On the outside of each foot a 3.4 mm lead drops into a small aluminium block, where chair legs and the other crutch can catch it. We want a guard round that entry, 80 a year.

The block's top face is the datum. It has two holes for the guard, 3.1 mm across and 30 mm apart, through a wall 6 mm thick; behind the wall lies a circuit board, so nothing may come through. The lead enters midway between the holes. It comes down from the rear at a slant, so it needs more height at the rear hole than at the front one.

The guard sees knocks, wet shoes and wiping. It must have no end or edge that tears trousers.

A hoop of 3 mm stainless wire does this with one piece and no exposed ends, since both are bonded into the block. 304 stands water and wiping without a coat.

The legs go 5 mm into the holes and stop 1 mm short of the board's room. The hoop's centre line peaks 16.5 mm up at the rear and falls at 16° toward the front, following the lead's slant. Between the legs 27 mm stay free, ample for a 3.4 mm lead.

Both corners are bent to 4.5 mm on the centre line, an inside radius of one wire diameter. Even the short front leg keeps 6 mm of straight wire above the block, so the bend doesn't foul the hole.

CAD program (build123d, mm):

```python
"""Cable guard."""

import math
from build123d import *

GUARD_D = 3
GUARD_SPAN = 30
GUARD_HIGH = 18
GUARD_SLOPE = 16
GUARD_SUNK = 5
GUARD_BEND = 4.5


def sin(degrees):
    return math.sin(math.radians(degrees))


def cos(degrees):
    return math.cos(math.radians(degrees))


low = GUARD_HIGH - GUARD_SPAN * sin(GUARD_SLOPE) / cos(GUARD_SLOPE)
with BuildPart() as guard:
    with BuildLine():
        FilletPolyline((0, -GUARD_SUNK), (0, GUARD_HIGH), (GUARD_SPAN, low), (GUARD_SPAN, -GUARD_SUNK), radius=GUARD_BEND)
    with BuildSketch(Plane.XZ.offset(GUARD_SUNK)):
        Circle(GUARD_D / 2)
    sweep()

result = guard.part
```
